This upright plate closes one long side of a 1,100 mm pallet shuttle; 600 are needed a year. Measure x from its middle and z from the rail top. Two wheel blocks bear on its inner face, centred at x ±366.2. Their spigots, 60 across and 10 long, stand at x ±318.7 and ±413.7, z 47, and hold 52 mm bearings that must not creep out; 31 mm axle collars pass through. Corner screws tie the blocks to the rest of the frame, and their heads stand on the blocks' outer faces, within this plate: 13 mm heads, 8 high, at x ±346, z 86.5 and 100.5, and at x ±432.5, z 84 and 108; and a 10 mm head, 6 high, at x ±432.5, z 13.5. An 8 mm dowel is driven at x ±432.5, z 96, once the plate is on. Wheels turn 15 mm outside the inner face. A cross shaft's 35 × 10 bearing sits at z 47, at x +33.3 on one side of the shuttle and −33.3 on the other. Slideways at x ±501.5 each bring 385 N m in the plate's plane. Chain idlers at x ±254 adjust from z 88.6 down by 30. A 50 × 20 cable duct passes at z 103, likewise at x +207 or −207. Skirts enclose it at z 16 and 120 and at x ±548, but beside the wheels it may reach z 5.

With wheels 15 mm from the inner face, I take 12 mm S355 and sink the screws that lie behind the wheels, which leaves 3 mm free. Laser cutting gives the outline, windows and slots; the seats and dowel holes are then machined in one set-up, so that shaft and slideways agree.

The spigot pockets are 61 across and 10.2 deep. They do not locate the blocks. Their remaining 1.8 mm lip, open to 44, keeps the 52 mm bearings in and lets the collars through. The cross shaft's bearing gets a tight seat of 34.98, at both +33.3 and −33.3, so one plate serves either side.

Each slideway has two 10 mm dowels 84 apart. They take 385 / 0.084 = 4.6 kN each, or 38 MPa of bearing pressure in 12 mm plate. The idler slots are 11.5 wide for M10 bolts. The duct windows are 54 × 24, to leave room for a rubber edging.

The model, in CadQuery:

```python
"""Side plate, drawn lying flat: Y is the height z over the rail, the outer face lies at Z = 0 and the inner face at Z = 12."""

import cadquery as cq
from math import pi, sin

SIDES = (-1, 1)
LEAD_IN = 0.5
PITCH = {4: 0.7, 5: 0.8, 6: 1, 8: 1.25}
CLEARANCE = {8: 9}
COUNTERSINK = {8: 17.92}
DRILL_POINT = 0.3
B6003_OUTSIDE, B6003_WIDTH = 35, 10
GRIP = 0.02  # interference of an N7 seat
C06B_PITCH, C06B_PLATE = 9.525, 8.2
LENGTH = 1100
SKIN = 2
FRAME_BOTTOM = 16
FRAME_TOP = 120
WHEEL_D = 94
WHEEL_Z = WHEEL_D / 2
PAIR, INNER_WHEEL_X = 95, 318.7
PAIR_X = INNER_WHEEL_X + PAIR / 2
ROLLER_AT = (486, 472.5)
BRACKET_BOLTS = (40, 64)
SIDE_THICK = 12
END_X, END_THICK = 425, 15
BULKHEAD_X = 336.5
BULKHEAD_THICK = 19
BLOCK_LENGTH = 192
SPIGOT_D = 60
SPIGOT_LENGTH = 10
APRON_BOTTOM = 12
BLOCK_BOLTS = [(-84, 85), (0, 85), (84, 85), (-88, 27), (0, 27), (88, 27)]
TIE_BOLT = 13.5
TIE_ACCESS = 11.5
EAR_ACCESS = 14
END_MID = END_X + END_THICK / 2
BULKHEAD_MID = BULKHEAD_X + BULKHEAD_THICK / 2
EAR_BOLTS = {END_MID: (84, 108), BULKHEAD_MID: (86.5, 100.5)}
SIDE_END = LENGTH / 2 - SKIN
TOWING_THREAD = 8
TOWING_Z = 66
DUCT_AT = (207, 103)
DUCT_SIZE = (50, 20)
DUCT_RADIUS = 3
GROMMET_WALL = 2
WINDOW, WINDOW_RADIUS = [side + 2 * GROMMET_WALL for side in DUCT_SIZE], DUCT_RADIUS + GROMMET_WALL
LANE_SHAFT_X = 33.3
PIN_D = 10
CARRIER_X, CARRIER_THICK, CARRIER_GAP = 445, 15, 34
CARRIER_OUTER_X = CARRIER_X + CARRIER_THICK + CARRIER_GAP
WAY_X = CARRIER_OUTER_X + CARRIER_THICK / 2
WAY_BOLTS = (54, 82)
WAY_DOWELS = (26, 110)
WHEEL_SPROCKET_TEETH = 16
IDLER_D = 26
IDLER_SLOT = 11.5
LANE_IDLER_X = 254
LANE_IDLER_STROKE = 30
PANEL_X = (-112, 82)
PANEL_SCREWS = [(x, z) for x in (PANEL_X[0] - 10, PANEL_X[1] + 10) for z in (34, 106)]
BUFFER_Z = 40
SKIRT_SCREW_Z = 90
SKIRT_SCREWS_X, EDGE_SCREWS_X = (-530, -200, 200, 530), (-490, -150, 150, 490)


def tap_drill(size, depth):
    """Core diameter, and the depth to which it is drilled."""
    pitch = PITCH[size]
    return round((size - pitch) * 10 + 0.01) / 10, depth + 3 * pitch


def tapped_holes(plane, places, size, depth):
    """Blind threads with their core holes, running along the plane's normal."""
    core, deep = tap_drill(size, depth)
    hole = (
        cq.Workplane("XZ")
        .polyline([
            (0, 0),
            (size / 2, 0),
            (size / 2, depth),
            (core / 2, depth),
            (core / 2, deep),
            (0, deep + DRILL_POINT * core),
        ])
        .close()
        .revolve(360, (0, 0), (0, 1))
        .val()
    )
    return cq.Workplane(plane).pushPoints(places).eachpoint(lambda loc: hole.moved(loc), True)


def pitch_radius(pitch, teeth):
    return pitch / 2 / sin(pi / teeth)


IDLER_RISE = pitch_radius(C06B_PITCH, WHEEL_SPROCKET_TEETH) + (C06B_PLATE + IDLER_D) / 2 + 0.1
LANE_IDLERS = [(s * LANE_IDLER_X, WHEEL_Z + IDLER_RISE) for s in SIDES]
LANE_AXLES_X = [s * PAIR_X + t * PAIR / 2 for s in SIDES for t in SIDES]
SIDE_BOLTS = [(s * PAIR_X + x, z) for s in SIDES for x, z in BLOCK_BOLTS] + [(s * WAY_X, z) for s in SIDES for z in WAY_BOLTS]

# outline, with the aprons below the wheel blocks
aprons = (
    cq.Workplane("XY")
    .pushPoints([(s * PAIR_X, (APRON_BOTTOM + FRAME_TOP) / 2) for s in SIDES])
    .rect(BLOCK_LENGTH, FRAME_TOP - APRON_BOTTOM)
    .extrude(SIDE_THICK)
)
plate = (
    cq.Workplane("XY")
    .moveTo(0, (FRAME_BOTTOM + FRAME_TOP) / 2)
    .rect(2 * SIDE_END, FRAME_TOP - FRAME_BOTTOM)
    .extrude(SIDE_THICK)
    .union(aprons)
    .edges("|Z and <Y")
    .fillet(3)
)

# cable ways
cable_ways = (
    cq.Workplane("XY")
    .pushPoints([(s * DUCT_AT[0], DUCT_AT[1]) for s in SIDES])
    .rect(*WINDOW)
    .extrude(SIDE_THICK)
    .edges("|Z")
    .fillet(WINDOW_RADIUS)
)
plate = plate.cut(cable_ways)

# upright slots
plate = (
    plate
    .pushPoints([(x, z - LANE_IDLER_STROKE / 2) for x, z in LANE_IDLERS])
    .slot2D(LANE_IDLER_STROKE + 2 * IDLER_SLOT, IDLER_SLOT, 90)  # longer, for the bolts' square necks
    .cutBlind(SIDE_THICK)
    .pushPoints([(s * END_MID, TIE_BOLT / 2) for s in SIDES])
    .slot2D(TIE_BOLT + TIE_ACCESS, TIE_ACCESS, 90)
    .cutBlind(SIDE_THICK)
)
for x, (low, high) in EAR_BOLTS.items():
    plate = (
        plate
        .pushPoints([(s * x, (low + high) / 2) for s in SIDES])
        .slot2D(high - low + EAR_ACCESS, EAR_ACCESS, 90)  # for the heads of the corner screws
        .cutBlind(SIDE_THICK)
    )

# seats for the wheel blocks' spigots and the shaft bearings
plate = (
    plate.faces(">Z").workplane(origin=(0, 0, 0))
    .pushPoints([(x, WHEEL_Z) for x in LANE_AXLES_X])
    .cboreHole(44, SPIGOT_D + 1, SPIGOT_LENGTH + 0.2)
    .pushPoints([(s * LANE_SHAFT_X, WHEEL_Z) for s in SIDES])
    .cboreHole(29, B6003_OUTSIDE - GRIP, B6003_WIDTH)
)
plate = (
    plate.faces(">Z").edges("%CIRCLE")
    .filter(lambda e: e.radius() > 10)
    .chamfer(LEAD_IN)
)

# dowel holes and through threads
plate = (
    plate.faces(">Z").workplane(origin=(0, 0, 0))
    .pushPoints([(s * WAY_X, z) for s in SIDES for z in WAY_DOWELS])
    .hole(PIN_D)
    .pushPoints([(-x, z) for x, z in PANEL_SCREWS])
    .hole(5)
    .pushPoints([(s * ROLLER_AT[0], z) for s in SIDES for z in BRACKET_BOLTS])
    .hole(8)
)

# countersunk bolts from the outer face, where the local y points down
plate = (
    plate.faces("<Z").workplane(origin=(0, 0, 0))
    .pushPoints([(x, -z) for x, z in SIDE_BOLTS])
    .cskHole(CLEARANCE[8], COUNTERSINK[8], 90)
)

# threads in the edges
for s in SIDES:
    end = cq.Plane(origin=(s * SIDE_END, 0, SIDE_THICK / 2), xDir=(0, 1, 0), normal=(-s, 0, 0))
    plate = plate.cut(tapped_holes(end, [(BUFFER_Z, 0), (SKIRT_SCREW_Z, 0)], 6, 12))
    plate = plate.cut(tapped_holes(end, [(TOWING_Z, 0)], TOWING_THREAD, 16))
bottom = cq.Plane(origin=(0, FRAME_BOTTOM, SIDE_THICK / 2), xDir=(1, 0, 0), normal=(0, 1, 0))
top = cq.Plane(origin=(0, FRAME_TOP, SIDE_THICK / 2), xDir=(1, 0, 0), normal=(0, -1, 0))
plate = plate.cut(tapped_holes(bottom, [(x, 0) for x in SKIRT_SCREWS_X], 5, 12))
plate = plate.cut(tapped_holes(top, [(x, 0) for x in EDGE_SCREWS_X], 4, 9))

result = plate
```
